This block carries the adjustable end stop of a linear cylinder. It sits across the tube on two rails, whose tops are the datum for heights. They run from 17 to 20 mm either side of the middle.

- Stop bolt M8 x 1, along the travel, 8 up and 6.5 to one side. It takes 393 N.
- Thread M10 x 1 for a shock absorber, mirrored to the other side.
- On the back, a plate held by two M4 screws, 16.5 either side and 8 up.
- A clamp under each side, 20 long and 7 high, reaching 28.35 out. Two M4 cap screws from above draw it up, 10 apart and 24.5 off the middle, with 1875 N each. It rocks on a flat seat at datum height, 27 out.

The load on the table may overhang, so stay below 15.5 up. Total width is limited to 65. Chips and dust are about. Build 40,000 a year.

Both stop threads and the clamp screws load the block, so it is solid 6061-T6, milled from flat bar, drilled, tapped and anodised.

It is 20 mm long like the clamps, and rises 15 mm above the rails. That leaves 2 mm over the M10 thread and 3 mm below it. Between the two stop threads there is 13 - 4 - 5 = 4 mm.

The underside is one flat that rests on the rails and also forms the seat for the clamps' heels. At each side a skirt 1 mm thick hangs 7 mm down and covers the clamp, which makes the block 59 mm wide. The inner corner has a cove of 1.5 mm radius, so the flat seat ends exactly 27 mm out, where the heel rocks.

The clamp screws sit in counterbores 8 mm wide and 4.4 mm deep, flush enough for a load to pass over them.

The model, in CadQuery:

```python
"""Unit holder. Its origin is on the front face, at the height of the tube's rails."""

import cadquery as cq

EDGE, MOUTH = 0.4, 0.25  # chamfers on machined edges, and at the mouths of holes
RAIL_Z = 38.5
STOP_Y = 6.5
STOP_Z = 46.5
HOLDER_L, HOLDER_W, HOLDER_Z, HOLDER_FOOT_Z = 20, 59, 53.5, 31.5
SKIRT_T, COVE_R = 1, 1.5  # a skirt at each side covers a clamp, whose heel rocks on the flat seat next to the cove
UNIT_SCREWS, UNIT_SINK_D, UNIT_SINK = (10, 49), 8, 4.4
LOCK_SCREW_Y = 16.5
BOLT_D = 8
ABSORBER_D = 10  # M10 x 1, for a shock absorber
CLEARANCE = {3: 3.4, 4: 4.5, 8: 9}
FROM_BASE = (False, True, False)

seat = (
    cq.Workplane("XY", origin=(0, 0, -RAIL_Z))
    .box(HOLDER_L, HOLDER_W - 2 * SKIRT_T, RAIL_Z, centered=FROM_BASE)
    .edges("|X")
    .fillet(COVE_R)
)

holder = (
    cq.Workplane("XY", origin=(0, 0, HOLDER_FOOT_Z - RAIL_Z))
    .box(HOLDER_L, HOLDER_W, HOLDER_Z - HOLDER_FOOT_Z, centered=FROM_BASE)
    .edges("|Z")
    .fillet(EDGE + 0.1)
    .faces(">Z")
    .chamfer(EDGE)
    .cut(seat)
    .faces(">Z")
    .workplane(origin=(HOLDER_L / 2, 0, HOLDER_Z - RAIL_Z))
    .rarray(*UNIT_SCREWS, 2, 2)
    .cboreHole(CLEARANCE[4], UNIT_SINK_D, UNIT_SINK)
)

front = cq.Plane(origin=(0, 0, STOP_Z - RAIL_Z), xDir=(0, 1, 0), normal=(-1, 0, 0))
for y, d in ((STOP_Y, BOLT_D), (-STOP_Y, ABSORBER_D), (LOCK_SCREW_Y, 4), (-LOCK_SCREW_Y, 4)):
    holder = (
        holder.copyWorkplane(cq.Workplane(front))
        .pushPoints([(y, 0)])
        .cskHole(d, d + 2 * MOUTH, 90)
    )

result = holder
```
